Design the vessel in which solvent vapour freezes out ahead of a vacuum pump of 2 to 10 m³/h. Heights are from the top of the ring it hangs in.

The ring's bore is Ø52, 22 deep, opening to Ø54 at the top; it can shrink to 50.9 when cold. The vessel goes in from above and rests there by its weight. A loose cover beside it has its inner edge on Ø56 at height zero and must stay free.

Below is a Dewar of Ø90 bore, its bottom at −250, with nitrogen up to −25. Keep 17 mm from its wall and 40 from its bottom.

Two coaxial KF16 ports (ISO 2861) face outwards, 160 ± 0.5 apart. Gas needs 150 mm² throughout, and 60 ml of liquid must fit before the passage closes. Load is 1 bar either way, with at most 7 MPa of tension. Users watch the ice thaw and dry the vessel at 110 °C. 300 a year.

Clear borosilicate 3.3 shows the ice and stands the cold and the oven. The body is lathe-worked tube, Ø50 with a 2.5 wall, so it stays free in the cold ring. It reaches 205 down, 45 off the bottom.

A hollow bead of Ø59 is pushed up from the wall. It rests on the Ø54 edge and passes 0.5 clear of the cover.

Gas enters one arm, which continues through the wall as a dip tube of Ø20, and rises past the cold wall to the other arm. All bores are 16, or 201 mm². The tube ends 52.5 above the inside bottom, which leaves 72 ml.

The flat head sees about 0.75 × 0.1 × 22.5² / 2.5² = 6.1 MPa. The arm joints are blended at R2.5 and need a pressure test.

Flange rims are 6 thick, twice the metal standard, to cut bending in the glass. They need the clamp for glass flanges. The faces are ground after annealing, to hold the 160.

The part in CadQuery (millimetres):

```python
"""Trap. Body, bead, flanged arms and dip tube, fused into one. Vapour enters on +x, the pump draws on -x."""

import cadquery as cq
from math import hypot, radians, sqrt, tan

BODY_R, BODY_WALL, HEAD_H, SHOULDER_R = 25, 2.5, 70, 10
BODY_L, DIP_GAP = 205, 55  # depth of the body, and the dip tube's mouth above its bottom
BEAD_R, BEAD_Z, BLEND = 4.5, 4, 2.5
ARM_R, ARM_Z, ARM_L, BORE_R = 11, 40, 80, 8
DIP_R, DIP_BEND, SEAL_BLEND = 10, 12, 1.5
DIP_END = DIP_GAP - BODY_L
KF_R, KF_TAPER = 15, 15  # KF16 flange, ISO 2861: 30 outside, back at 15 degrees
KF_RECESS_R, KF_RECESS_DEPTH = 8.6, 2.5  # ground for the lip of a KF16 centring ring
KF_RIM = 6  # the glass rim is twice as thick as a metal one, and takes the laminate clamp for glass flanges
KF_BLEND = 1  # at the flange's root, inside the clamp's bore
KF_BACK = ARM_L - KF_RIM
KF_NECK = KF_BACK - (KF_R - ARM_R) * tan(radians(KF_TAPER))


def body_section(inset=0):
    """Half section of the trap's body, or of its room one wall further in."""
    bowl = BODY_R - BODY_L
    r, top = BODY_R - inset, HEAD_H - inset
    # The bead's blends are centred BLEND outside the body's wall
    reach = BEAD_R + BLEND
    rise = sqrt(reach**2 - BLEND**2)
    share = (BEAD_R - inset) / reach
    bead_x, bead_dz = BODY_R + share * BLEND, share * rise
    return (
        cq.Workplane("XZ")
        .moveTo(0, top)
        .lineTo(r - SHOULDER_R, top)
        .tangentArcPoint((r, top - SHOULDER_R), relative=False)
        .lineTo(r, BEAD_Z + rise)
        .tangentArcPoint((bead_x, BEAD_Z + bead_dz), relative=False)
        .tangentArcPoint((bead_x, BEAD_Z - bead_dz), relative=False)
        .tangentArcPoint((r, BEAD_Z - rise), relative=False)
        .lineTo(r, bowl)
        .tangentArcPoint((0, bowl - r), relative=False)
        .close()
    )


outside = body_section().revolve(360, (0, 0), (0, 1))
room = body_section(BODY_WALL).revolve(360, (0, 0), (0, 1))

# Flanged arms, blended into the wall
arms = (
    cq.Workplane("XY", origin=(0, 0, ARM_Z))
    .polyline([
        (-ARM_L, 0), (-ARM_L, KF_R), (-KF_BACK, KF_R), (-KF_NECK, ARM_R),
        (KF_NECK, ARM_R), (KF_BACK, KF_R), (ARM_L, KF_R), (ARM_L, 0),
    ])
    .close()
    .revolve(360, (0, 0), (1, 0))
    .edges(cq.selectors.RadiusNthSelector(0))
    .fillet(KF_BLEND)
)
trap = outside.union(arms).edges("%BSPLINE").fillet(BLEND).cut(room)

# Dip tube, ring-sealed through the wall
path = (
    cq.Workplane("XZ")
    .moveTo(BODY_R, ARM_Z)
    .lineTo(DIP_BEND, ARM_Z)
    .tangentArcPoint((0, ARM_Z - DIP_BEND), relative=False)
    .lineTo(0, DIP_END)
    .wire()
)
tube_start = (BODY_R, 0, ARM_Z)
trap = trap.union(cq.Workplane("YZ", origin=tube_start).circle(DIP_R).sweep(path))
trap = trap.cut(cq.Workplane("YZ", origin=tube_start).circle(BORE_R).sweep(path))

# Bores of the arms, and recesses for the centring rings
for end in (">X", "<X"):
    trap = (
        trap.faces(end)
        .workplane(centerOption="CenterOfMass")
        .cboreHole(2 * BORE_R, 2 * KF_RECESS_R, KF_RECESS_DEPTH, ARM_L - BODY_R + 2 * BODY_WALL)
    )


def on_inner_wall(edge):
    """Whether the middle of an edge lies on the inside of the body's wall."""
    middle = edge.positionAt(0.5)
    return abs(hypot(middle.x, middle.y) - (BODY_R - BODY_WALL)) < 0.1


result = trap.edges("%BSPLINE").filter(on_inner_wall).fillet(SEAL_BLEND)
```
